- Fixes the ankle-roll servo to the sole of a 1.39 kg humanoid robot that also stands on one foot.
- Datum: the sole's top face, midway between its four screw holes; x across the foot, y back, z up.
- Servo, lying across: x ±20.5, y -16 to 15, z 2 to 23. Its bottom cover faces forward, with case screws at x ±17, z 5 and 20.
- A 6 mm pivot points forward at z 12.5, at x -10 in one foot and +10 in the other.
- Sole: flat over 49 mm of width, with 2.2 mm holes at x ±22.2, y ±9. Screws come from below and end 2.5 mm above its top face.
- A fork arm swings past at y -19. Its hub, 9.6 mm across, comes in to y -17.3 round the pivot. The case screws' heads are 1.4 mm high.
- Loads: 14 N down, 0.98 N m about the pivot, and 0.98 N m about x from the ankle-pitch servo.
- 4,000 a year.

An angle does the work: a floor on the sole, and a front wall against the servo's bottom cover. In 1 mm 5052 the wall's screw heads clear the fork arm by 0.6 mm. The fold carries the 0.98 N m about x and the 14 N at 16.5 mm, together 1.21 N m. In a section of 49 x 1 mm that is 148 MPa. 5052-H32 yields at 160 MPa or more, so the fold holds, with little to spare. The wall does not: its two 11 mm holes leave 19 mm of its 41. Halfway between the upper and lower case screws it carries half the moment, 0.61 N m, and that is 191 MPa. The sheet must become 1.2 mm thick, which brings this to 133 MPa. The screw heads then still clear the fork arm by 0.4 mm, and the arm's hub stays 0.1 mm off the wall's face, with the wider hole behind it.

The pivot lies left of the middle in one foot and right of it in the other. The wall has an 11 mm hole at both places, so one bracket serves both feet and 4,000 pieces share one die.

The floor fills the sole's flat 49 mm. Its four threads lie beyond the servo's ends, because the screw tips stand higher than the servo's underside. Collars drawn upward give 1.8 mm of M2 thread. They are 0.8 mm high and 3 mm across, and just pass the servo's ends.

The wall is 49 mm wide at its foot and narrows to the servo's 41 mm. Two small ears fold up at the rear corners, 0.2 mm outside the line of the servo's ends, so the servo can be lowered between them. The blank is stamped and then folded.

The part in FreeCAD (millimetres):

```python
"""Foot bracket. One piece for both feet: the pivot takes either of its large holes. z = 0 is the sole's top."""

import math

import FreeCAD as App
import Part
from FreeCAD import Vector

T = 1.0  # frames and brackets; the inside radius of every bend is one thickness
T_HEAVY = 1.5  # the sole
RELIEF = 1.0
M2 = 2.0
M3 = 3.0
COLLAR_H = {M2: 0.8, M3: 1.3}  # all that the metal of a tapped hole gives: threads in sheet are 0.9 diameters long
SERVO_L, SERVO_W, SERVO_H = 41.0, 21.0, 31.0
HALF = SERVO_W / 2
FAR = SERVO_L - HALF
MID = (FAR - HALF) / 2
CASE_PITCH_X, CASE_PITCH_Y, CASE_CLEAR = 34.0, 15.0, 1.9
CASE_HOLES = [(MID + i * CASE_PITCH_X / 2, j * CASE_PITCH_Y / 2) for i in (-1, 1) for j in (-1, 1)]
FORK_MID = 16.0  # above the servo's bottom cover
ANKLE_H = 14.0
SOLE_W = 55.0
SOLE_FLAT = SOLE_W / 2 - 2 * T_HEAVY
SOLE_SCREWS = [(i * 22.2, j * 9.0) for i in (-1, 1) for j in (-1, 1)]
FOOT_HOLE_D = 11.0


def across_y(y):
    """The placement that stands a flat sheet up in (x, z); its thickness goes toward -y."""
    return App.Placement(Vector(0, y, 0), App.Rotation(Vector(1, 0, 0), 90))


def outline(*corners):
    """A face through the corners (x, y) or (x, y, radius)."""
    points = [Vector(c[0], c[1], 0) for c in corners]
    bends = []
    for i, (x, y, *radius) in enumerate(corners):
        point = points[i]
        if radius:
            r = radius[0]
            before = (points[i - 1] - point).normalize()
            after = (points[(i + 1) % len(points)] - point).normalize()
            half = before.getAngle(after) / 2
            setback = r / math.tan(half)
            middle = point + (before + after).normalize() * (r / math.sin(half) - r)
            bends.append((point + before * setback, middle, point + after * setback))
        else:
            bends.append((point, None, point))
    edges = []
    for i, (start, middle, end) in enumerate(bends):
        edges.append(Part.LineSegment(bends[i - 1][2], start).toShape())
        if middle is not None:
            edges.append(Part.Arc(start, middle, end).toShape())
    return Part.Face(Part.Wire(edges))


def both_sides(*corners):
    """The corners, and then their mirror images about x = 0."""
    return [*corners, *[(-x, *rest) for x, *rest in reversed(corners)]]


def bend(a, b, start, end, t=T):
    """A bend about the line a-b, from the direction start round to the direction end."""
    a, b, start, end = Vector(*a), Vector(*b), Vector(*start), Vector(*end)
    corners = [a + start * t, b + start * t, b + start * (2 * t), a + start * (2 * t)]
    section = Part.Face(Part.makePolygon(corners + corners[:1]))
    return section.revolve(a, start.cross(end), math.degrees(start.getAngle(end)))


def holes(points, d):
    """The cylinders that cut round holes in a flat sheet and its collars."""
    return [Part.makeCylinder(d / 2, 4 * T, Vector(x, y, -T)) for x, y in points]


def collars(points, d=M2, t=T):
    """The collars of tapped holes on a flat sheet's face, not yet bored."""
    return [Part.makeCylinder((d + t) / 2, COLLAR_H[d], Vector(x, y, t)) for x, y in points]


def mirrored(points):
    return [(s * x, z) for x, z in points for s in (-1, 1)]


drawn = True

axis, front, back = ANKLE_H - T_HEAVY, T - FORK_MID, SERVO_H - FORK_MID
ear = SERVO_L / 2 + 0.2

base = outline(
    *both_sides((SOLE_FLAT, front), (SOLE_FLAT, back - T), (ear, back - T), (ear, back - T - RELIEF, 0.5))
).extrude(Vector(0, 0, T))
if drawn:
    base = base.multiFuse(collars(SOLE_SCREWS))
base = base.cut(holes(SOLE_SCREWS, M2))

parts = [bend((-SOLE_FLAT, front, 2 * T), (SOLE_FLAT, front, 2 * T), (0, 0, -1), (0, -1, 0))]

plate = outline(
    *both_sides((SOLE_FLAT, 2 * T), (SOLE_FLAT, 5, 1), (SERVO_L / 2, 11, 3), (SERVO_L / 2, axis + HALF, 2))
).extrude(Vector(0, 0, T))
plate = plate.cut(
    holes([(x - MID, axis + y) for x, y in CASE_HOLES], CASE_CLEAR)
    + holes(mirrored([(MID, axis)]), FOOT_HOLE_D)
    + holes(mirrored([(MID, axis - 7.7)]), 1.5)
)
parts.append(plate.transformed(across_y(-FORK_MID).toMatrix()))

for s in (-1, 1):
    parts.append(bend((s * ear, back - T, 2 * T), (s * SOLE_FLAT, back - T, 2 * T), (0, 0, -1), (0, 1, 0)))
    tab = outline(
        (s * ear, 2 * T), (s * SOLE_FLAT, 2 * T), (s * SOLE_FLAT, 5, 1), (s * ear, 11, 0.5)
    ).extrude(Vector(0, 0, T))
    parts.append(tab.transformed(across_y(back + T).toMatrix()))

result = base.multiFuse(parts).removeSplitter()
Part.show(result)
```
